- Needed: 300 a year.
- Job: carries a press ram's blow from an adjustable striking head down to a flange.
- Datum: centre of the foot, z up.
- Flange: seat 48 mm across and 3 deep. An M10 screw on the axis reaches z = 11. A 5 m6 pin at x = 19 stands up to z = 5.
- Head: internal thread M33 × 1.5, from z = 29 to 52.5 at the shortest working setting and 5 mm higher at the longest. Its roof is then at z = 61 or 66, with an R5 corner in a 33.6 mm bore. The roof must stop on the post 1 mm below the shortest setting.
- Lock ring: same thread, lower end at z = 18.5 at the shortest setting.
- Load: 157 kN down on the thread, 294 kN if the tool is set too long.
- The thread is turned by hand and must run freely.

A free-running thread that carries 157 kN should not be distorted by a quench after cutting. I buy 42CrMo4 bar already toughened to about 30 HRC, turn and thread it to size, and blacken it.

The post is 60 mm high, so the head's roof lands on it 1 mm below the shortest setting. The tip tapers to 23 mm, inside the 23.6 mm flat that the roof's R5 corner leaves. The thread starts at z = 17, below the ring's lowest position, on a full shank above an R6 fillet. There is no neck to weaken it.

The screw hole is tapped 17 mm and drilled 20 deep, so it reaches 3 mm up inside the thread. That is the weakest section: about 706 mm², 222 MPa at 157 kN and 416 MPa at 294 kN, against a yield near 780.

The foot is 47.9 mm across and 9 mm thick. The pin's hole is 5.2 mm wide and 6 deep, which leaves 3 mm of steel above it.

The model, in OpenSCAD:

```openscad
// Post.

$fn = 96;

TAP_DRILL = 8.5;  // M10
EDGE = 0.5;
SEAT_D = 48;
THREAD_D = 33;
MALE_D = THREAD_D - 0.05;
POST_D = SEAT_D - 0.1;
POST_SHOULDER = 9;
POST_H = 60;
POST_FILLET = 6;
TIP_D = 23;  // clears the rounded corner of the head's roof
TIP_H = 3.5;
POST_SCREW = 10;
POST_TAPPED = 17;
POST_DRILLED = 20;
PIN_X = 19;
PIN_SLIP_D = 5.2;
PIN_SLIP_DEPTH = 6;

eps = 0.01;

module section() {
    steps = $fn / 4;
    polygon(concat(
        [
            [0, 0],
            [POST_D / 2 - EDGE, 0],
            [POST_D / 2, EDGE],
            [POST_D / 2, POST_SHOULDER - EDGE],
            [POST_D / 2 - EDGE, POST_SHOULDER]
        ],
        [
            for (i = [0 : steps])
                let (a = 270 - 90 * i / steps)
                [
                    MALE_D / 2 + POST_FILLET * (1 + cos(a)),
                    POST_SHOULDER + POST_FILLET * (1 + sin(a))
                ]
        ],
        [
            [MALE_D / 2, POST_H - TIP_H],
            [TIP_D / 2, POST_H],
            [0, POST_H]
        ]
    ));
}

// Blind hole, drilled up from the bottom face
module hole(d, depth) {
    translate([0, 0, -eps])
        cylinder(d = d, h = depth + eps);
}

module post() {
    difference() {
        rotate_extrude() section();
        hole(TAP_DRILL, POST_DRILLED);
        hole(POST_SCREW, POST_TAPPED);
        translate([PIN_X, 0, 0])
            hole(PIN_SLIP_D, PIN_SLIP_DEPTH);
    }
}

post();
```
